Design the lower housing half of a bench balance: 4,000 a year, one side slide in the tool, spills outside, and a 200 N lean on top. In mm from the bench under the pan's middle (x right, y rear, z up), it joins the top housing's M4 threads at (±74,±60,42), on a 229 x 277 outline, without screws in the deck. It seats the 61 N weighing cell, which mustn't tilt, at (±21,-69,17) and (0,-108,17); the calibration drive at (±20,42,17), (±8,70,17) and (22,57,17); a board at (±81.5,88.5,19), (±81.5,125,19) and (-13,110,19), its six sockets facing rearward at x -70, -42, -13, 8, 30 and 58; M6 levelling studs at (±93,-116,11), a foot at (0,122,11), a front terminal at x ±68, z 32 with its cable at x -50, z 27, and a weigh-below hook at (0,0), its bow reaching rearward.

The cell must stay level, and one slide must do for the side openings. Die-cast aluminium A380 with 4 mm walls bends about 30 times less than ABS of the same thickness (71 against 2.3 GPa), and 4,000 a year pay for the die. The cell stands on three bosses, which can't twist it; they are milled level with the drive's five seats. Two ribs, 8 mm high and 152 mm long, stiffen the floor on either side. Four towers are hollow from below, so the screws for the top housing start inside them and the deck stays closed. A lip 2 mm high stands inside the seam and keeps running water out. The slide forms the six windows in the rear wall, so the terminal's three holes are drilled through the front wall. The hole under the hook is 20 mm wide and lies 4.5 mm rearward, toward the hook's bow.

The model, in build123d:

```python
"""Base."""

from functools import cache
from math import radians, tan
from build123d import *

WALL, DRAFT = 4, 3.5
BOTTOM = 11
SEAM = 42
FLOOR = BOTTOM + WALL
FRONT, REAR = -139, 138
FRONT_HALF, REAR_HALF = 100.5, 90
CORNER, WAIST, HIP, HIP_ROUND = (114.7, -116), (107.5, -3), (113, 104), (106, 126)
FALL_FROM, FALL = 112, 5
LIP = 2
LIP_H = 2
TOWERS = [(x, y) for y in (-60, 60) for x in (-74, 74)]  # housing screws, from below so that the deck is closed
HATCH_D, HATCH_Y, HATCH_Z, NAIL_D, NAIL_DEPTH = 20, 4.5, FLOOR - 3, 14, 2.2  # weigh-below opening, with a notch for a fingernail
DOCK_X, DOCK_Z = 68, 32  # screws that hold the terminal to the base
DUCT_X, DUCT_Z, DUCT_D = -50, 27, 14  # terminal cable
PORTS = {"power": (-70, 11, 12), "serial": (-42, 32, 13.5), "usb c": (-13, 13, 5.5), "usb a1": (8, 16, 8.5), "usb a2": (30, 16, 8.5), "network": (58, 17.5, 14.5)}
WHEEL_X = 93
WHEEL_Y = -116
WHEELS = [(-WHEEL_X, WHEEL_Y), (WHEEL_X, WHEEL_Y)]
STUD_D = 6
STUD_BOSS = 12
PCB = 1.6
CELL_SEAT = 17
CELL_SCREWS = [(-21, -69), (21, -69), (0, -108)]
CAM_Y = 57
BRACKET_SCREWS, POSTS = [(-20, 42), (20, 42)], [(-8, 70), (8, 70)]
CAM_GUARD = (22, CAM_Y)  # keeps the cam on its shaft
DRIVE_SEATS = [*BRACKET_SCREWS, *POSTS, CAM_GUARD]
MAIN_Y = 108
MAIN_Z = 19
MAIN_SCREWS = [(-81.5, -19.5), (81.5, -19.5), (-81.5, 17), (81.5, 17), (-13, 2)]
SIDES = (-1, 1)


def lean(height, angle=DRAFT):
    return height * tan(radians(angle))


DOCK = Plane((0, FRONT, SEAM), x_dir=(1, 0, 0), z_dir=(0, -1, -lean(1)))  # the base's front wall


def on_dock(x, z):
    return DOCK.location * Pos(x, z - SEAM)


def turned(*points):
    """A solid of revolution about z, from (radius, z) points."""
    with BuildPart() as part:
        with BuildSketch(Plane.XZ):
            Polygon(*points, align=None)
        revolve(axis=Axis.Z)
    return part.part


def bosses(places, d, tip, root, draft=2):
    """Drafted round bosses or cores, d across at z = tip and widening toward z = root."""
    cone = turned((0, tip), (d / 2, tip), (d / 2 + lean(abs(root - tip), draft), root), (0, root))
    return [Pos(x, y) * cone for x, y in places]


def roots(part, z):
    """The edges where ribs and bosses stand on the largest level face at z."""
    floor = max(part.faces().filter_by_position(Axis.Z, z - 0.01, z + 0.01), key=lambda f: f.area)
    return [edge for wire in floor.inner_wires() for edge in wire.edges()]


@cache
def housing_plan(inset):
    with BuildSketch() as plan:
        with BuildLine():
            Line((FRONT_HALF, FRONT), CORNER)
            ThreePointArc(CORNER, WAIST, HIP)
            ThreePointArc(HIP, HIP_ROUND, (REAR_HALF, REAR))
            mirror(about=Plane.YZ)
            Line((-FRONT_HALF, FRONT), (FRONT_HALF, FRONT))
            Line((-REAR_HALF, REAR), (REAR_HALF, REAR))
        make_face()
        if inset:
            offset(amount=-inset, kind=Kind.INTERSECTION)
        fillet(plan.vertices().sort_by(Axis.Y)[:4], 3)
        fillet(plan.vertices().sort_by(Axis.Y)[-4:], 20 - inset)
    return plan.sketch


def from_seam(inset, height):
    """The plan drawn up or down from the seam, with the housing's draft."""
    with BuildPart() as part:
        with BuildSketch(Plane(Pos(0, 0, SEAM) * Rot(Y=180 * (height < 0)))):
            add(housing_plan(inset))
        extrude(amount=abs(height), taper=DRAFT)
    return part.part


@cache
def housing_body(end, inset=0):
    """The solid form of a housing half from the seam to z = end; with an inset, the room inside it."""
    z = end - inset if end > SEAM else end + inset
    with BuildPart() as body:
        add(from_seam(inset, z - SEAM))
        if end > SEAM:
            with BuildSketch(Plane.YZ):  # the deck falls toward the rear
                with BuildLine():
                    fall = TangentArc((FALL_FROM, z), (REAR, z - FALL), tangent=(1, 0))
                    Polyline(fall @ 1, (REAR, z + 1), (FALL_FROM, z + 1), fall @ 0)
                make_face()
            extrude(amount=REAR, both=True, mode=Mode.SUBTRACT)
        fillet([e for e in body.edges() if all(abs(v.Z - SEAM) > 1 for v in e.vertices()) and abs(e.center().Y - FALL_FROM) > 0.01], 1.2)
    return body.part


def port_cores():
    """The windows in the rear wall, drafted toward the outside."""
    with BuildPart() as cores:
        for x, width, height in PORTS.values():
            with BuildSketch(Plane.XZ.offset(-REAR)):
                with Locations((x, MAIN_Z + PCB + height / 2 - 1)):
                    RectangleRounded(width + 0.6, height + 2.6, 1.2)
            extrude(amount=WALL + 3, taper=3)
    return cores.part


def tower_cores():
    return bosses(TOWERS, 8.5, SEAM - WALL, BOTTOM)


def nail_notch():
    return bosses([((HATCH_D + NAIL_D) / 2 - 1, HATCH_Y)], NAIL_D, BOTTOM + NAIL_DEPTH, BOTTOM, 10)


@cache
def base_casting(stock=0):
    room = housing_body(BOTTOM, WALL)
    with BuildPart() as inside:
        with BuildSketch(Plane.XY.offset(FLOOR - 1)):  # a rib on each side of the cell
            with Locations((0, -52)), GridLocations(72, 0, 2, 1):
                SlotOverall(152, 3.5, rotation=90)
        extrude(amount=9, taper=3)
        add(bosses(CELL_SCREWS, 10, CELL_SEAT + stock, FLOOR - 1, 5))
        add(bosses(DRIVE_SEATS, 7, CELL_SEAT + stock, FLOOR - 1, 5))
        add(bosses([(x, MAIN_Y + y) for x, y in MAIN_SCREWS], 6, MAIN_Z, FLOOR - 1, 5))
        add(bosses(WHEELS, 12, BOTTOM + STUD_BOSS, FLOOR - 1, 3))
        add(bosses([(s * DOCK_X, FRONT + 5) for s in SIDES], 9, DOCK_Z + 4.5, FLOOR - 1))
        add(bosses(TOWERS, 13.5, SEAM, FLOOR - 1))
    with BuildPart() as base:
        add(housing_body(BOTTOM))
        add(from_seam(WALL - LIP, LIP_H) - Pos(0, 0, LIP_H) * from_seam(WALL - 0.3, -LIP_H))
        add(room - inside.part, mode=Mode.SUBTRACT)
        fillet(roots(base, FLOOR), 1)
        add(tower_cores(), mode=Mode.SUBTRACT)
        add(bosses([(0, HATCH_Y)], HATCH_D, HATCH_Z, FLOOR, 3) + bosses([(0, HATCH_Y)], HATCH_D + 8, HATCH_Z, BOTTOM, 10), mode=Mode.SUBTRACT)
        add(nail_notch(), mode=Mode.SUBTRACT)
        add(bosses(WHEELS, 3.6, BOTTOM, BOTTOM + STUD_BOSS), mode=Mode.SUBTRACT)
        add(port_cores(), mode=Mode.SUBTRACT)
    return base.part


with BuildPart() as base:
    add(base_casting())
    for d, places in [(4.5, CELL_SCREWS), (5, TOWERS), (STUD_D, WHEELS), (3, DRIVE_SEATS + [(x, MAIN_Y + y) for x, y in MAIN_SCREWS])]:
        with Locations(*places):
            Hole(d / 2)
    for x, z, d in [(-DOCK_X, DOCK_Z, 4), (DOCK_X, DOCK_Z, 4), (DUCT_X, DUCT_Z, DUCT_D)]:
        with Locations(on_dock(x, z)):
            Hole(d / 2, 2.5 * WALL)

result = base.part
```
